A robot joint's motor is closed at the back by this plate, which also holds the rotor's rear bearing and the electronics. Measured backwards from the motor housing's rear face: the housing's 57.97 mm spigot enters 1.5, with M2 threads 3 deep on a 65.5 mm circle, 15° either side of each quadrant; end windings (37.6 to 46.6 mm across) reach 4.0, a thermistor on them 5.0, and a 0.5 mm steel shield, glued into the plate, lies behind them at 6.0 to 6.5; the 20 × 27 × 4 bearing spans 3.1 to 7.1, with 60 N of thrust, and a 2 mm retainer, held by four M2 screws on a 30.6 mm circle at 45° to the quadrants, clamps its outer ring from the motor's side; a spinning 34 mm hub starts at 8.5 and its 44 mm ring at 9.8; the board's face is at 13.1, with M2 holes at radius 25.4, ±54° and ±126°; three hot chips at x 24.6, y −1.2 to 7.2, end at 12.1. A cover of 58.2 bore screws on at radius 26.8, ±38° and ±142°, and motor leads with 9 × 1.6 mm plugs, and a thermistor's with a 3 × 2.4 mm plug, pass at radius 25.6, −20°; 1,000 a year.

6061-T6 suits a piece that must centre a bearing and conduct heat. It is turned, then milled. The 58 mm register and the 27.015 mm bearing seat are cut in one chucking, so the rotor runs true to the motor housing. The seat's boss is 35.6 mm across and stands inside the end windings.

Towards the board, a turned ring is milled away except for four posts, which end at 13.1 mm and take both the board's and the cover's screws. Its 45.6 mm bore clears the spinning ring by 0.8 mm.

A shallow recess faces the hot chips. It leaves 1.2 mm for a 1.5 mm thermal pad, squeezed by 20%. The lead window is 11.6 × 4.6 mm, which leaves room for a rubber lining round the plugs.

The rim is 70 mm across and the skirt behind it 61.2 mm, so that M2 heads fit beside the skirt in open notches. Only 1 mm of rim is left under them.

The model, in FreeCAD:

```python
"""Rear plate. z = 0 is the skirt's rear face, and z points to the motor, whose housing's rear face lies at z = 9.3.
Angles run anticlockwise as seen from the motor. The Z_ heights count from the cover's back face, 11 mm behind z = 0."""

import math
import FreeCAD as App
import Part
from FreeCAD import Vector

BODY_D = 70
COVER_D, COVER_H = 61.2, 11
SKIRT_H, RIM_H = 4.7, 4.6  # the rear plate's narrow and wide part
Z_PLATE = COVER_H
EDGE, LEAD = 0.2, 0.3  # a broken edge; the lead-in of a seat or spigot
SLIP = 0.015
NIP = 0.15  # by which a clamp stands off its seat, so that it bears on the narrowest bearing ring too
PITCH = {2: 0.4, 2.5: 0.45, 3: 0.5}
M2_CLEAR = 2.2
M2_BORE = 4.2
PIN_ANGLES = [0, 90, 180, 270]
SCREW_ANGLES = [a + side for a in PIN_ANGLES for side in (-15, 15)]  # of the rim's eight screws
RIM_PCD = 65.5
REAR_NOTCH_H = 3.6
REAR_BEARING = (20, 27, 4)
Z_REAR_BEARING = 13.2
SPIGOT_D = 58
BOSS_D = 35.6  # round the bearing, inside the end windings
Z_HEAT_FACE, Z_RING_ROOM, Z_WEB, Z_SHIELD = 9, 11, 12.3, 13.8
HUB_ROOM_D, REAR_LIP_D = 35.2, 25
POST_BORE, POST_X, POST_Y = 45.6, 12.2, 13.3  # a ring that is cut away but for four posts
POST_THREAD = 4.2
RETAINER_PCD = 30.6
RETAINER_ANGLES = [45, 135, 225, 315]
WINDOW_R, WINDOW_L, WINDOW_W, WINDOW_ANGLE = 25.6, 11.6, 4.6, -20  # the motor's leads pass here with their plugs on
WALL = 1.5
COVER_BORE, COVER_PLAY = COVER_D - 2 * WALL, 0.15  # the cover has play here, since this spigot does not centre it
COVER_SCREW_R, COVER_SCREW_ANGLES = 26.8, [38, 142, 218, 322]
Z_BOARD = 5.6
BOARD_T = 1.6
Z_POST = Z_BOARD + BOARD_T
BOARD_SCREW_R, BOARD_SCREW_ANGLES = 25.4, [54, 126, 234, 306]
FET_Y = (-1.2, 3, 7.2)
PAD, PAD_R, PAD_SUNK = (4, 11.6, 1.5), 1.6, 0.4  # thermal pad on the outer MOSFETs, and its seat in the rear plate; squeezed by 20 %
PAD_AT = (25.2, FET_Y[1])


def polar(r, angles, z=0):
    return [Vector(r * math.cos(math.radians(a)), r * math.sin(math.radians(a)), z) for a in angles]


def corners(profile):
    """The points (r, z) of a turned profile, whose rows are (diameter, z) or (diameter, z, chamfer)."""
    points, out = [Vector(row[0] / 2, 0, row[1]) for row in profile], []
    for k, (row, p) in enumerate(zip(profile, points)):
        beside = (points[k - 1], points[(k + 1) % len(points)])
        out += [p + (q - p).normalize() * row[2] for q in beside] if len(row) > 2 else [p]
    return [(p.x, p.z) for p in out]


def turned(points):
    """A solid of revolution round the z axis, from points (r, z)."""
    outline = [Vector(r, 0, z) for r, z in points]
    face = Part.Face(Part.makePolygon(outline + outline[:1]))
    return face.revolve(Vector(0, 0, 0), Vector(0, 0, 1), 360)


def tapped(d, depth):
    """Blind thread that runs up from the origin, drilled three pitches deeper."""
    core, drilled = (d - PITCH[d]) / 2, depth + 3 * PITCH[d]
    return turned([(0, 0), (d / 2 + 0.1, 0), (d / 2, 0.1), (d / 2, depth), (core, depth), (core, drilled), (0, drilled)])


def slot(centres, width, height, at, angle):
    """An upright slot round a point, its length turned to that angle."""
    x, r = centres / 2, width / 2
    wire = Part.Wire([
        Part.LineSegment(Vector(-x, -r, 0), Vector(x, -r, 0)).toShape(),
        Part.Arc(Vector(x, -r, 0), Vector(x + r, 0, 0), Vector(x, r, 0)).toShape(),
        Part.LineSegment(Vector(x, r, 0), Vector(-x, r, 0)).toShape(),
        Part.Arc(Vector(-x, r, 0), Vector(-x - r, 0, 0), Vector(-x, -r, 0)).toShape()])
    solid = Part.Face(wire).extrude(Vector(0, 0, height))
    solid.Placement = App.Placement(at, App.Rotation(Vector(0, 0, 1), angle))
    return solid


def notches(z):
    """The open seats of the eight screws on a rim."""
    places = polar(RIM_PCD / 2 + M2_BORE / 2, SCREW_ANGLES, z)
    return [slot(M2_BORE, M2_BORE, REAR_NOTCH_H, p, a) for p, a in zip(places, SCREW_ANGLES)]


PLATE_H = SKIRT_H + RIM_H
POST_END, HEAT_FACE, RING_ROOM, WEB, SHIELD_SEAT = (z - Z_PLATE for z in (Z_POST, Z_HEAT_FACE, Z_RING_ROOM, Z_WEB, Z_SHIELD))
REAR_SEAT = Z_REAR_BEARING - Z_PLATE
BOSS_TOP = REAR_SEAT + REAR_BEARING[2] - NIP
PLATE = {
    "spigot": (COVER_BORE - COVER_PLAY, POST_END, LEAD), "spigot root": (COVER_BORE - COVER_PLAY, 0),
    "skirt": (COVER_D, 0, 0.1), "skirt root": (COVER_D, SKIRT_H),
    "rim low": (BODY_D, SKIRT_H, LEAD), "rim top": (BODY_D, PLATE_H, 0.1),
    "register mouth": (SPIGOT_D, PLATE_H, LEAD), "register floor": (SPIGOT_D, SHIELD_SEAT),
    "boss root": (BOSS_D, SHIELD_SEAT), "boss top": (BOSS_D, BOSS_TOP),  # outside it is room for the end windings
    "seat mouth": (REAR_BEARING[1] + SLIP, BOSS_TOP, LEAD), "seat floor": (REAR_BEARING[1] + SLIP, REAR_SEAT),
    "lip top": (REAR_LIP_D, REAR_SEAT, 0.1), "lip low": (REAR_LIP_D, WEB, 0.1),
    "room floor": (HUB_ROOM_D, WEB), "room mouth": (HUB_ROOM_D, RING_ROOM, EDGE),
    "ring room": (POST_BORE, RING_ROOM), "post": (POST_BORE, POST_END, EDGE)}

plate = turned(corners([*PLATE.values()]))
plate = plate.cut(notches(SKIRT_H))
plate = plate.cut([Part.makeCylinder(M2_CLEAR / 2, RIM_H, p) for p in polar(RIM_PCD / 2, SCREW_ANGLES, SKIRT_H)])

# leaves four posts for board and cover
post_h = HEAT_FACE - POST_END
plate = plate.cut(Part.makeBox(BODY_D, 2 * POST_Y, post_h, Vector(-BODY_D / 2, -POST_Y, POST_END)))
plate = plate.cut(Part.makeBox(2 * POST_X, BODY_D, post_h, Vector(-POST_X, -BODY_D / 2, POST_END)))

pad = Part.makeBox(PAD[0], PAD[1], PAD_SUNK, Vector(PAD_AT[0] - PAD[0] / 2, PAD_AT[1] - PAD[1] / 2, HEAT_FACE))
pad = pad.makeFillet(PAD_R, [e for e in pad.Edges if e.BoundBox.XLength < 0.01 and e.BoundBox.YLength < 0.01])
plate = plate.cut(pad)

# window for the motor's leads
window_at = polar(WINDOW_R, [WINDOW_ANGLE], POST_END)[0]
plate = plate.cut(slot(WINDOW_L - WINDOW_W, WINDOW_W, SHIELD_SEAT - POST_END, window_at, WINDOW_ANGLE + 90))

thread = tapped(2, POST_THREAD)
screws = polar(BOARD_SCREW_R, BOARD_SCREW_ANGLES, POST_END) + polar(COVER_SCREW_R, COVER_SCREW_ANGLES, POST_END)
plate = plate.cut([thread.translated(p) for p in screws])

retainer = turned([(0, BOSS_TOP), (1.1, BOSS_TOP), (1, BOSS_TOP - 0.1), (1, WEB - 0.5), (0, WEB - 0.5)])
plate = plate.cut([retainer.translated(p) for p in polar(RETAINER_PCD / 2, RETAINER_ANGLES)])

result = plate.removeSplitter()
Part.show(result)
```
